Two yellow eyes light up in the dark face plate of a toy robot, and this is the lens of one eye. Take the face plate's back as the datum. The plate is 1.9 mm thick there and has a 4.2 mm hole. Behind it, on the same axis, the head has a seat 5.2 mm in diameter and 0.9 mm deep, and from the seat's floor a 3.2 mm bore leads to an LED, whose dome ends 1.8 mm behind the datum. The plate is snapped on after the lens is in place. Children will press on the eye with up to 50 N and pick at it with their nails, and it must not come out. The toy needs 400,000 a year.

A lens that a child picks at shouldn't depend on glue, so the face plate traps it. A 4 mm cylinder, 1.9 mm long, fills the plate's hole and ends flush with its front, where a nail finds no edge. Behind the plate a collar of 5 mm diameter and 0.8 mm thickness laps 0.4 mm beyond the hole all round.

Pressed from outside, the collar bears on the seat's floor round the 3.2 mm bore. That ring is about 12 mm², so 50 N gives some 4 MPa. The lens's back, then 0.9 mm behind the datum, stays 0.9 mm clear of the LED.

Polycarbonate is clear, tough and can be tinted yellow, which gives the eye its colour even when the LED is off. The lens is moulded with its parting line and gate at the collar, so the plate hides the scar. It is round and plain, so it can be dropped in at any angle.

CAD program (CadQuery, mm):

```python
"""Eye lens, along z from its front inward; the face plate's back, the datum, is at z = 1.9.

EYE_X and DECK_X are the places of the lens's front and the plate's back along the robot.
"""

import cadquery as cq

FACE_X = -29.1
FACE_T = 1.1
DECK_X = FACE_X + FACE_T
EYE_X = -29.9
EYE_D = 4
EYE_COLLAR_D = 5
EYE_COLLAR_T = 0.8

lens = (
    cq.Workplane("XY")
    .circle(EYE_D / 2)
    .extrude(DECK_X - EYE_X)
    .faces(">Z")
    .workplane()
    .circle(EYE_COLLAR_D / 2)  # the collar that the face plate traps
    .extrude(EYE_COLLAR_T)
)

result = lens
```
